A three-cell block for a children's building system on a 16 mm grid. In this robot it builds up the chest panel, and one carries the eyes. Datum: centre of the middle cell.
- Thickness 8 mm, to lie flush with its neighbours.
- Neighbours' sockets, 4.8 mm across and at least 4.2 mm deep, meet one long edge at x = -16, 0 and 16, y = 8, and one end at x = 24.
- Neighbours' studs, 4 mm long, 4.84 mm across two narrow lands that mostly face the block's flat sides, enter the opposite long edge and end.
- Marker studs of 4.84 mm plug into its face at the cell centres and at x = ±8, y = ±3.5. The eyes' 4.6 mm pins turn at x = ±16. The motor module's connector pins, also 4.84 mm, plug into the red ones at x = -16 and 0.
- Each stud should slide at 6 to 10 N in a child's hands, a marker's longer one at 13 N, for years.
- 120,000 a year in black, 40,000 more in red.

Tough, accurate and coloured right through: that means injection-moulded ABS. The mould parts through the studs at mid-thickness, and four side cores form the edges.

The body is 48 x 16 x 8 mm. Solid, it would sink and cool slowly, so three-cornered windows pass right through round each cell. They leave a diamond about each 4.8 mm hole, with some 2.4 mm of wall, and a 1.8 mm outer wall. The windows cut into the sides of the edge sockets, but leave whole the strips toward the flat faces, where most of the neighbours' lands press.

Its own studs are hollow, with a 2.8 mm bore at the mouth. They are 4.84 mm across on two 15° lands and eased by 0.08 mm between, so the tube springs oval rather than being crushed. The gate sits in a dimple 2.4 mm wide and 0.5 mm deep in one face, so its vestige holds no block off.

CAD program (CadQuery, mm):

```python
"""Diamond beam."""

import math
import cadquery as cq

CELL = 16  # grid pitch, and the width of every block
FLAT = 8  # thickness of the flat blocks
HOLE = 4.8  # every hole and socket
GRIP = 0.04  # interference across the two lands of a stud
STUD_LAND, STUD_EASE = 15, 0.08  # degrees that a land spans; depth of the easing between the lands
STUD_L = 4
STUD_BORE = 2.8
SOCKET_L = 4.2
LEAD = 0.3  # lead-in chamfer of studs and holes
EDGE = 0.25  # broken edge of a block
CORNER = 0.5
DRAFT = 1
SLOPE = math.tan(math.radians(DRAFT))
SEAT = 2.9  # length of a gripping face that runs along the mould's pull
PAIR = 7  # the two holes between neighbouring cells
WINDOW_OUT = 6.2  # from a cell's middle to the outer wall
WINDOW_IN = 4.6  # from a cell's middle to the wall of the paired holes
WINDOW_R = 0.3
DIAMOND = 6.8  # half diagonal of the diamond round a main hole
GATE_WELL = (2.4, 0.5)
GATE = (-6, 0)  # over a thick section


def turned(profile):
    """A round body about z from its (radius, height) profile."""
    return cq.Workplane("XZ").polyline(profile).close().revolve(360, (0, 0, 0), (0, 1, 0))


STUD_R = (HOLE + GRIP) / 2


def solid_stud(length, seat):
    """Parallel for the length of its seat and tapered beyond. Two flatter arcs ease it, so that only a land at each end of x keeps the full diameter."""
    waist, edge = STUD_R - STUD_EASE, STUD_R * math.sin(math.radians(STUD_LAND / 2))
    shift = (STUD_R ** 2 - waist ** 2) / (2 * (waist - edge))

    def skin(r):
        return turned([(0, -0.2), (r, -0.2), (r, seat), (r - 0.04, length - LEAD), (r - LEAD, length), (0, length)])

    stud = skin(STUD_R)
    for side in (-1, 1):
        arc = skin(waist + shift).rotate((0, 0, 0), (0, 0, 1), side * 90).translate((0, side * shift, 0))
        stud = stud.intersect(arc)
    return stud


def hollow_stud(length):
    bore = cq.Solid.makeCone(STUD_BORE / 2 - length * SLOPE, STUD_BORE / 2, length)
    return solid_stud(length, length - STUD_L + SEAT).cut(bore)


STUD = hollow_stud(STUD_L)
FLAT_HOLE = turned([(0, -FLAT / 2), (HOLE / 2, -FLAT / 2), (HOLE / 2, SEAT - FLAT / 2), (HOLE / 2 + 0.06, -EDGE), (HOLE / 2 + LEAD + 0.1, 0.1), (0, 0.1)])  # half of a flat block's hole
SOCKET = turned([(0, -SOCKET_L), (HOLE / 2, -SOCKET_L), (HOLE / 2, -LEAD), (HOLE / 2 + LEAD + 0.1, 0.1), (0, 0.1)])


def facing(x, y, angle, z=0):
    """A place on a block's edge; its z points out of the block, at that angle from x."""
    normal = (math.cos(math.radians(angle)), math.sin(math.radians(angle)), 0)
    return cq.Location(cq.Plane((x, y, z), (0, 0, 1), normal))


def cells(count):
    return [(k - (count - 1) / 2) * CELL for k in range(count)]


def pairs(count):
    return [(x, side * PAIR / 2) for x in cells(count - 1) for side in (-1, 1)]


def edge_row(count, side):
    return [facing(x, side * CELL / 2, side * 90) for x in cells(count)]


def end(count, side):
    return [facing(side * count * CELL / 2, 0, 90 - side * 90)]


def diamond_windows(count):
    """Four three-cornered windows round each main hole."""
    windows = []
    for x in cells(count):
        for way in (-1, 1):
            reach = WINDOW_OUT if way * x == cells(count)[-1] else WINDOW_IN
            corners = [(DIAMOND - WINDOW_OUT, WINDOW_OUT), (reach, DIAMOND - reach), (reach, WINDOW_OUT)]
            for side in (-1, 1):
                points = [(x + way * u, side * v) for u, v in corners[::way * side]]
                windows.append(cq.Sketch().polygon(points + points[:1]).vertices().fillet(WINDOW_R))
    return windows


# The upper half of the body, drafted from the parting plane, its edge broken
outline = cq.Sketch().rect(3 * CELL, CELL).vertices().fillet(CORNER)
beam = (
    cq.Workplane("XY")
    .placeSketch(outline)
    .extrude(FLAT / 2, taper=DRAFT)
    .faces(">Z")
    .edges()
    .chamfer(EDGE)
)

# The windows narrow toward the parting plane
windows = (
    cq.Workplane("XY")
    .placeSketch(*diamond_windows(3))
    .extrude(FLAT / 2, taper=DRAFT)
    .mirror("XY")
    .translate((0, 0, FLAT / 2))
)
beam = beam.cut(windows)

for x, y in [(x, 0) for x in cells(3)] + pairs(3):
    beam = beam.cut(FLAT_HOLE.translate((x, y, FLAT / 2)))

beam = beam.mirror("XY", union=True)

for place in edge_row(3, 1) + end(3, 1):
    beam = beam.union(cq.Workplane(obj=STUD.val().moved(place)))
for place in edge_row(3, -1) + end(3, -1):
    beam = beam.cut(cq.Workplane(obj=SOCKET.val().moved(place)))

# Sinks the pin gate in the back, so that the vestige keeps no other block off its seat
well_r, well_depth = GATE_WELL[0] / 2, GATE_WELL[1]
gate_well = cq.Solid.makeCone(
    well_r, well_r - well_depth * math.tan(math.radians(30)), well_depth, cq.Vector(*GATE, -FLAT / 2)
)
beam = beam.cut(gate_well)

result = beam
```
